- This wheel turns with the forearm of a prosthetic arm; a sprung tooth drops into it to lock the elbow.
- Datum: the shaft's axis, angles from the forearm's centreline. At a bend of f, the tooth stands at f - 90° and a rubber buffer at f + 90°.
- Shaft: hexagon 13.06 mm across flats, 6 mm long, a corner on the centreline. No play is allowed.
- Tooth: 6 mm thick, set 1 mm further out along the shaft than the hexagon, 3.58 mm wide at 22 mm radius, narrowing inward by 3° a side to its tip at 19.3 mm. The lever's body starts at 22.85 mm beside the tooth and comes down to 22.28 mm near its pivot.
- Buffer: 8 mm rubber tube, centred at 19.5 mm radius. It must end the travel at 0 and 130°.
- Locked positions at most 20° apart, from nearly straight to nearly full bend.
- Holds 13.5 N m either way.

The torque puts 13.5 N m / 20.65 mm = 650 N on one notch flank. I mill the wheel from 42CrMo4 and harden it to 46 HRC, because the tooth drops in at every use.

Eight notches, 18° apart, lock the arm from 1.5° to 127.5°. They are 3.8 mm deep while the tooth enters 2.7, so it seats on its 3° flanks without play and never on the floor. Between notches 2.8 mm of steel is left, with less than 200 MPa of bending. Steps of 12° would leave less than 0.8 mm.

On the other side, the rim is cut down to 15 mm radius over the buffer's travel. The two ends of this cut are hollowed to the buffer's 4 mm radius, so the rubber is pressed over an area, not on an edge. The 8 mm tube reaches in to 15.5 mm: a floor at that radius would leave no gap, and the rubber would drag on the wheel through the whole bend. At 15 mm it has 0.5 mm of room, which closes only over the last 6° before each stop.

The hexagon is broached to 13 mm, 0.06 under the shaft's, and pressed on. The wheel is 5.9 mm thick to stay within the hexagon's length.

The model, in CadQuery:

```python
"""Lock wheel."""

import math
import cadquery as cq

FLEXION = 91.5
ELBOW_RANGE = 130  # just beyond, the forearm would meet the upper arm
WHEEL_HEX = 13
LOCK_R = 22
LOCK_T = 6
LOCK_PITCH = 18
LOCK_NOTCH = (3.6, 3.8)
LOCK_STEPS = range(-5, 3)
LOCK_WEDGE = 3
BUFFER_R = 19.5
BUFFER_D = 8
BUFFER_ROOM = 0.5  # between the buffer and the floor that passes under it


def polar(r, angle, at=(0, 0)):
    return at[0] + r * math.cos(math.radians(angle)), at[1] + r * math.sin(math.radians(angle))


def arc_slot(radius, width, middle, half):
    """A slot along an arc about the origin; a pin as wide as the slot can turn in it by the angle half to each side of middle."""
    start, end = middle - half, middle + half
    inner, outer = radius - width / 2, radius + width / 2
    return (
        cq.Workplane("XY")
        .moveTo(*polar(outer, start))
        .threePointArc(polar(outer, middle), polar(outer, end))
        .threePointArc(polar(width / 2, end + 90, polar(radius, end)), polar(inner, end))
        .threePointArc(polar(inner, middle), polar(inner, start))
        .threePointArc(polar(width / 2, start - 90, polar(radius, start)), polar(outer, start))
        .close()
    )


def wedge(radius):
    """Half the width of a notch at this radius."""
    return LOCK_NOTCH[0] / 2 + (radius - LOCK_R) * math.tan(math.radians(LOCK_WEDGE))


stop = math.degrees(BUFFER_D / 2 / BUFFER_R)
first, last, floor, mouth = 90 - stop, 90 + ELBOW_RANGE + stop, LOCK_R - LOCK_NOTCH[1], LOCK_R + 3
thickness = LOCK_T - 0.1

wheel = cq.Workplane("XY").circle(LOCK_R).polygon(6, 2 * WHEEL_HEX / math.sqrt(3)).extrude(thickness)

notch = (
    cq.Workplane("XY")
    .polyline([(floor, -wedge(floor)), (mouth, -wedge(mouth)), (mouth, wedge(mouth)), (floor, wedge(floor))])
    .close()
    .extrude(thickness)
    .edges("|Z")
    .edges("<X")
    .fillet(1.3)
)
for step in LOCK_STEPS:
    wheel = wheel.cut(notch.rotate((0, 0, 0), (0, 0, 1), FLEXION - 90 + step * LOCK_PITCH))

wheel = wheel.cut(arc_slot(BUFFER_R, BUFFER_D, 90 + ELBOW_RANGE / 2, ELBOW_RANGE / 2).extrude(thickness))  # its ends meet the buffer
wheel = wheel.cut(arc_slot(BUFFER_R, BUFFER_D + 2 * BUFFER_ROOM, 90 + ELBOW_RANGE / 2, ELBOW_RANGE / 2 - 6).extrude(thickness))  # the floor between them; 6 degrees short, so that the ends still fit the buffer

opening = (
    cq.Workplane("XY")
    .polyline(
        [polar(40, angle) for angle in (first, 125, 185, last)]
        + [polar(BUFFER_R, angle) for angle in (last, 185, 155, 125, first)]
    )
    .close()
    .extrude(thickness)
)
wheel = wheel.cut(opening)

result = wheel
```
